A small stop on the deck of a pool robot holds its turning head until a lug on the head lifts clear. It stands in a deck socket 14.2 mm radially by 20.2 mm, centred 113.5 mm from the head's axis. The socket's floor is the datum; it has a 3.3 mm hole in its middle, open from below, and the deck's surface lies about 11.5 mm above it. The lug passes between 107 and 120 mm from the axis. Its lower edge is at 25.9 mm when it must be caught and at 31.3 mm when it must pass. The round barrel that carries it ends 107 mm from the axis; it hangs down to 23.5 mm, and must always pass. The jet presses with only 0.2 N, but a hand twisting the head can push 20 N sideways on the tip. It works in chlorinated water, and 60,000 are made a year.

The lug leaves a window of 5.4 mm in height, and the tip goes near its top, at 30.5 mm. That catches 4.6 mm of the lug and lets it pass with 0.8 mm to spare.

The stop is a radial blade 2.5 mm thick and 10 mm long, which covers the lug's path from 108.5 to 118.5 mm. A blade this thin needs help against 20 N at its tip, so a gusset on each side spreads to 17 mm across at the foot. The worst section, part way up the gussets, sees about 19 MPa, which acetal carries easily; it also slides well when wet.

The foot fills the socket, so it can't twist, and is hollow underneath to keep the walls even. A 2.9 mm tapping screw from below enters a central boss. The piece is moulded, parted at the top edge of its foot.

The foot also goes in back to front, so the blade runs 5 mm each way from the middle of the foot and works either way round. An outer end at 6.8 mm would cover the lug's path to its end, but back to front it would reach in to 106.7 mm, up to 0.3 mm into the barrel's path, and could block the head.

The part in CadQuery (millimetres):

```python
"""Stop peg. Origin: middle of its seat in the deck."""

from math import radians, tan
import cadquery as cq

PILOT = 2.4
PEG_BASE_Z = 145.5
PEG_TOP_Z = 164.5
PEG_SEAT_Z = 134
PEG_HALF = (7, 10)


def block(width, length, r, z0, z1, draft=1.0):
    """A rounded prism, true at z0, that narrows by its draft toward z1, or widens if the draft is negative."""
    by = abs(z1 - z0) * tan(radians(draft))
    start = cq.Sketch().rect(width, length).vertices().fillet(r)
    end = cq.Sketch().rect(width - 2 * by, length - 2 * by).vertices().fillet(max(r - by, 0.3))
    return (
        cq.Workplane("XY", origin=(0, 0, z0))
        .placeSketch(start, end.moved(cq.Location(cq.Vector(0, 0, z1 - z0))))
        .loft(ruled=True)
    )


def post(x, y, z0, z1, d, draft=0.5):
    """A round boss or hole of diameter d at z0, which narrows by its draft toward z1."""
    height = abs(z1 - z0)
    return cq.Solid.makeCone(
        d / 2,
        d / 2 - height * tan(radians(draft)),
        height,
        cq.Vector(x, y, z0),
        cq.Vector(0, 0, 1 if z1 > z0 else -1),
    )


base, top = PEG_BASE_Z - PEG_SEAT_Z, PEG_TOP_Z - PEG_SEAT_Z
width, length = 2 * PEG_HALF[0], 2 * PEG_HALF[1]

peg = (
    block(width, length, 1, base, 0)
    .cut(block(width - 2 * 1.8, length - 2 * 1.8, 0.3, 0, base - 2))
    .union(post(0, 0, base - 1, 0, 6))
    .cut(post(0, 0, 0, base - 2, PILOT))
    .union(block(10, 2.5, 0.5, top, base - 1, -0.5))  # alike both ways, as the foot also fits back to front
)

gussets = (
    cq.Workplane("YZ", origin=(-1, 0, 0))
    .polyline([
        (-8.5, base - 1), (8.5, base - 1), (8.5, base + 0.5), (3.2, base + 3.5),
        (0.9, base + 13), (-0.9, base + 13), (-3.2, base + 3.5), (-8.5, base + 0.5),
    ])
    .close()
    .extrude(4)
    .edges("|X")
    .edges(">>Z[-2]")
    .fillet(6)
)
drafted = cq.Workplane("XY", origin=(1, 0, base - 2)).rect(2, 24).extrude(top - base + 2, taper=0.7)

result = peg.union(gussets.intersect(drafted))
```
